- Joins three neighbouring layers of a building-kit robot: in its fenders, in the guides of two hoses, and as a dowel that steadies each dart shooter.
- Layers are 7.8 mm thick at 8.0 mm pitch. With the middle layer's centre as datum, they lie at -8, 0 and +8 mm.
- Some layers have cross holes, 4.76 mm across with slots 1.78 mm wide, which must grip. Others have round 4.9 mm holes, which must let it turn or slide.
- The next pieces along the line begin at 12.1 mm either way, but the cross holes in the fender panels are blind, with their floors at 12.0 mm. The dowel has only 10.3 mm on its loaded side, but open space on the other.
- Worst load: loading a dart with 8 N, on an 8 mm lever about a pin 17.9 mm away, puts 3.6 N across one end layer while the other end layer holds.
- Pushed in and pulled out by children, many times.
- 240,000 a year.

Both kinds of hole are served by one cross section: four ribs 1.8 mm wide, rounded to 4.78 mm. That is 0.02 mm tight in a cross hole and 0.12 mm free in a round one.

The length is three pitches less 0.2 mm, so 23.8 mm, and each end stays at least 0.2 mm clear of the next piece, but only 0.1 mm clear of the floor of a fender panel's blind hole. The ends have a 0.4 mm lead-in, so a child finds the hole.

As a dowel it sits 1.9 mm back and stands out of one layer, with 3.6 N at the middle of the layer 16 mm away. From the face of the holding layer that is 3.6 × 12.1 = 44 N mm. The section's modulus is about 6.9 mm³, so the stress is near 6 MPa.

Acetal takes that, slides dry and bears repeated pressing. The axle is moulded lying in the parting and gated at one end, which leaves the gripping ribs free of gate marks. The mark on the end must stand less than 0.1 mm proud, to clear the floor of a blind hole.

CAD program (CadQuery, mm):

```python
"""Axle 3."""

import cadquery as cq

U = 8.0  # pitch of studs and holes
PLAY = 0.2  # every piece is this much under its grid size
AXLE_D, AXLE_RIB = 4.78, 1.8
LEAD = 0.4  # lead-in chamfers

length = 3
overall = length * U - PLAY

# round bar with a lead-in at each tip
bar = (
    cq.Workplane("XY")
    .circle(AXLE_D / 2)
    .extrude(overall / 2, both=True)
    .faces("<Z or >Z")
    .edges()
    .chamfer(LEAD)
)

# crossed ribs, trimmed to the bar
result = (
    cq.Workplane("XY")
    .box(AXLE_D + 1, AXLE_RIB, overall)
    .union(cq.Workplane("XY").box(AXLE_RIB, AXLE_D + 1, overall))
    .intersect(bar)
)
```
